A tracked slope mower has one main frame member along each side, above its mowing deck. Distances run forward from its square rear end.

- A flat plate that carries the battery box closes the rear end.
- A 50 mm square cross member meets its inner side at 25.
- Two 50 mm square legs support it from outside and below at 25 and 685.
- At 875 the frame turns 45° inward into another 50 mm square member.
- Lift pivots of 24.94 mm diameter pass sideways through mid-height at 250 and 619.
- Two sleeves of 15.88 mm diameter, for the deck guide's bolts, pass sideways at 363 and 443.
- An actuator bracket stands on top from 52 to 162. It brings up to 4 kN lengthwise, 160 mm above the member's centre line.
- All frame joints are permanent.
- Outdoors, wet and muddy.
- 600 a year.

The neighbours are 50 mm square, so I use 50 × 50 × 2.5 mm square tube, which meets them face to face. S235 welds easily. The tube is sawn to length and drilled in a jig, so that the pivots and guide holes keep their spacing.

I check the wall against the actuator. Its 4 kN at 160 mm makes 640 N·m. Over a section modulus of about 6,670 mm³ that is 96 MPa, well below the 235 MPa yield.

The rear end is square. The front is cut at 22.5°, half the frame's turn, so both tubes show the same section at the joint. That makes the outer side about 10 mm longer than the centre line.

The pivot holes are 25 mm and the sleeve holes 16 mm, through both side walls at mid-height, where they take least from the bending strength. There is also a 14 mm cross hole at 750, and 6 mm vertical holes at 780 and 855.

The model, in OpenSCAD:

```openscad
// Rail.

$fn = 96;

CRANK_BUSH = [25, 30, 10, 38, 2];
TUBE = 50;
TUBE_WALL = 2.5;
CRUSH_HOLE = 16;
RAIL_REAR = -355;
RAIL_FRONT = 520;
SPARE_HOLE_Y = 395;
RAIL_TOP_HOLES = [425, 500];
SMALL_HOLE = 6;
CRANK_Y = [-105, 264];
POST_Y = 48;
GUIDE_BOLTS = [-40, 40];

module rounded_square(size, r) {
    offset(r) square(size - 2 * r, center = true);
}

// Square tube along x from 0, its ends mitred about z.
module box_tube(length, start = 0, end = 0, size = TUBE, wall = TUBE_WALL) {
    a = size * tan(start);
    b = size * tan(end);
    intersection() {
        translate([-size, 0, 0])
            rotate([90, 0, 90])
                linear_extrude(length + 2 * size)
                    difference() {
                        rounded_square(size, 2.4 * wall);
                        rounded_square(size - 2 * wall, 1.4 * wall);
                    }
        linear_extrude(2 * size, center = true)
            polygon([[-a, -size], [length - b, -size], [length + b, size], [a, size]]);
    }
}

holes = concat(
    [for (y = CRANK_Y) [y, CRANK_BUSH[0]]],
    [for (y = GUIDE_BOLTS) [POST_Y + y, CRUSH_HOLE]],
    [[SPARE_HOLE_Y, 14]]
);

difference() {
    box_tube(RAIL_FRONT - RAIL_REAR, end = -22.5);
    for (h = holes)
        translate([h[0] - RAIL_REAR, 0, 0])
            rotate([90, 0, 0])
                cylinder(d = h[1], h = 2 * TUBE, center = true);
    for (y = RAIL_TOP_HOLES)
        translate([y - RAIL_REAR, 0, 0])
            cylinder(d = SMALL_HOLE, h = 2 * TUBE, center = true);
}
```
